An indoor delivery robot keeps its battery low in the middle, with an electronics tray above. This part stands at the left of the battery. Datum: floor level under the drive axle's middle; x left, y rearward, z up, in mm.

- Guide a 7 kg pack, 160 wide and 142 high, standing on the base plate (top z 31), with 2 mm side play; it slides in from the rear.
- Stand on the base plate, M5 threads at x 102, y -96, -20, 67. The plate is cut away for a caster from about y 110.
- Carry the tray (underside z 182, about 4.5 kg with its devices) at x 107, y -77, 23, 50, 84, M4.
- Meet the service panel's front face at y 230: M4 at x 103, z 52, 76, 134, 158.
- Take up to 225 N from a caster adapter on M5 studs at y 142 and 186, z 114.
- Pass two 32 mm grommets at y -62, z 100 and 145.
- A drive bracket begins at x 119.
- 100 a year, and 100 mirrored.

One part has to guide, carry and tie, so I make it a channel: 3 mm 5052, laser cut, with three 32 mm flanges, powder coated. All flanges turn outward. The face toward the battery at x 82 stays smooth, and the flanges end at x 114, 5 mm short of the drive bracket.

The foot flange stops at y 100, just ahead of where the plate is cut away for the caster. The top flange runs on to y 186 under the tray, and the rear flange meets the service panel. The corners between flanges are left open, so each bends freely.

The foot screws lie almost 150 mm below the top flange. Three 11 mm holes in that flange, right above them, let a driver through. Tray and panel screws go into clinch nuts, because 3 mm of aluminium holds too little M4 thread for repeated service. The studs are clinched flush on the battery's side. A 70 x 80 mm window opens the web behind the axle.

CAD program (build123d, mm):

```python
"""Side frame. A channel that guides the battery over its whole height, carries the electronics tray and a caster adapter, and ties the service panel to the base plate."""

from build123d import *

BASE_Z, BASE_T = 23, 8
POST_L = 30
POST_Y = (-108, 215)
FRAME_T, FRAME_R = 3, 4
FRAME_FRONT, FRAME_FOOT_REAR, FRAME_FLANGE = -108, 100, 32
FRAME_SCREW_X, FRAME_FOOT_X = 107, 102
FRAME_FOOT_Y = (-96, -20, 67)
FRAME_WINDOW, FRAME_WINDOW_Y = (70, 80), 50
CASTER_Y = 164
ADAPTER_STUD = (22, 114)
BATTERY, BATTERY_PLAY = (160, 190, 142), 2
HATCH_SCREW_X, HATCH_SCREW_Z, FRAME_TIE_Z = 103, (76, 134), (52, 158)
TRAY_Z = 182
TRAY_REAR = 186
TRAY_SCREW_Y = (50, 84)
CONTROLLER_Y = -27
CONTROLLER_SCREW_Y = 50
GROMMET_HOLE = 32
GROMMET_Y = -62
GROMMET_Z = (100, 145)
CLEAR = {3: 3.4, 4: 4.5, 5: 5.5, 6: 6.6, 8: 9}
CLINCH_HOLE = {4: 5.4, 5: 6.4}
X, Y, Z = Vector(1, 0, 0), Vector(0, 1, 0), Vector(0, 0, 1)
HIGH = (Align.CENTER, Align.CENTER, Align.MAX)
SIDES = (1, -1)
BASE_TOP = BASE_Z + BASE_T
RAIL_REAR = POST_Y[1] + POST_L / 2
FRAME_X = BATTERY[0] / 2 + BATTERY_PLAY


def four(dx, dy, x=0, y=0):
    """The corners of a rectangular pattern about x, y."""
    return [(x + s * dx, y + t * dy) for s in SIDES for t in SIDES]


def pair(dx, ys):
    """Points on both sides of the centre line, the left ones first."""
    return [(s * dx, y) for s in SIDES for y in ys]


def facing(point, way, x_dir=None):
    """A place at point whose z runs along way."""
    return Plane(point, x_dir=x_dir or (Y if abs(Vector(way).X) > 0.5 else X), z_dir=way).location


def from_behind(places, y):
    """Places at x, z whose z runs to the rear."""
    return [facing((x, y, z), Y) for x, z in places]


ADAPTER_STUDS = [(CASTER_Y + t * ADAPTER_STUD[0], ADAPTER_STUD[1]) for t in SIDES]
HATCH_SCREWS, FRAME_TIES = pair(HATCH_SCREW_X, HATCH_SCREW_Z), pair(HATCH_SCREW_X, FRAME_TIE_Z)
TRAY_SCREWS = pair(FRAME_SCREW_X, TRAY_SCREW_Y)
CONTROLLER_SCREWS = four(FRAME_SCREW_X, CONTROLLER_SCREW_Y, y=CONTROLLER_Y)


def folded(t, r, *path):
    """The section of a sheet t thick that is bent at the inner radius r along the middle line path."""
    with BuildSketch() as section:
        with BuildLine():
            FilletPolyline(*path, radius=r + t / 2)
        trace(line_width=t)
    return section.sketch


def flange(a, b, out, up, t, r, height):
    """A square flange whose outer corner runs from a to b: the sheet arrives along out and is bent toward up."""
    a, b = Vector(a), Vector(b)
    section = Plane(a, x_dir=out, z_dir=out.cross(up)) * folded(t, r, (-r - t - 1, t / 2), (-t / 2, t / 2), (-t / 2, height))
    with BuildPart() as lip:
        extrude(section, (b - a).length, dir=(b - a).normalized())
    return lip.part


flat = FRAME_T + FRAME_R
notch = flat + FRAME_T
low, high, rear = BASE_TOP + notch, TRAY_Z - notch, RAIL_REAR - flat
with BuildPart() as frame:
    with BuildSketch(Plane.YZ.offset(FRAME_X)):
        Polygon((FRAME_FRONT, BASE_TOP + flat), (FRAME_FOOT_REAR, BASE_TOP + flat), (FRAME_FOOT_REAR, low), (rear, low), (rear, high),
                (TRAY_REAR, high), (TRAY_REAR, TRAY_Z - flat), (FRAME_FRONT, TRAY_Z - flat), align=None)
        with Locations((FRAME_WINDOW_Y, (low + high) / 2)):
            RectangleRounded(*FRAME_WINDOW, 12, mode=Mode.SUBTRACT)
        with Locations(ADAPTER_STUDS):
            Circle(2.5, mode=Mode.SUBTRACT)  # for M5 clinch studs, flush toward the battery
        with Locations([(GROMMET_Y, z) for z in GROMMET_Z]):
            Circle(GROMMET_HOLE / 2, mode=Mode.SUBTRACT)
    extrude(amount=FRAME_T)
    for a, b, out in (((FRAME_FRONT, BASE_TOP), (FRAME_FOOT_REAR, BASE_TOP), -Z), ((FRAME_FRONT, TRAY_Z), (TRAY_REAR, TRAY_Z), Z), ((RAIL_REAR, low), (RAIL_REAR, high), Y)):
        add(flange((FRAME_X, *a), (FRAME_X, *b), out, X, FRAME_T, FRAME_R, FRAME_FLANGE))
    with Locations([(FRAME_FOOT_X, y, TRAY_Z) for y in FRAME_FOOT_Y]):
        CounterBoreHole(CLEAR[5] / 2, 5.5, FRAME_T)  # the driver reaches the foot through the top flange
    with Locations([(x, y, TRAY_Z) for x, y in TRAY_SCREWS + CONTROLLER_SCREWS if x > 0] + from_behind([p for p in FRAME_TIES + HATCH_SCREWS if p[0] > 0], RAIL_REAR)):
        Cylinder(CLINCH_HOLE[4] / 2, FRAME_T, align=HIGH, mode=Mode.SUBTRACT)

result = frame.part
```
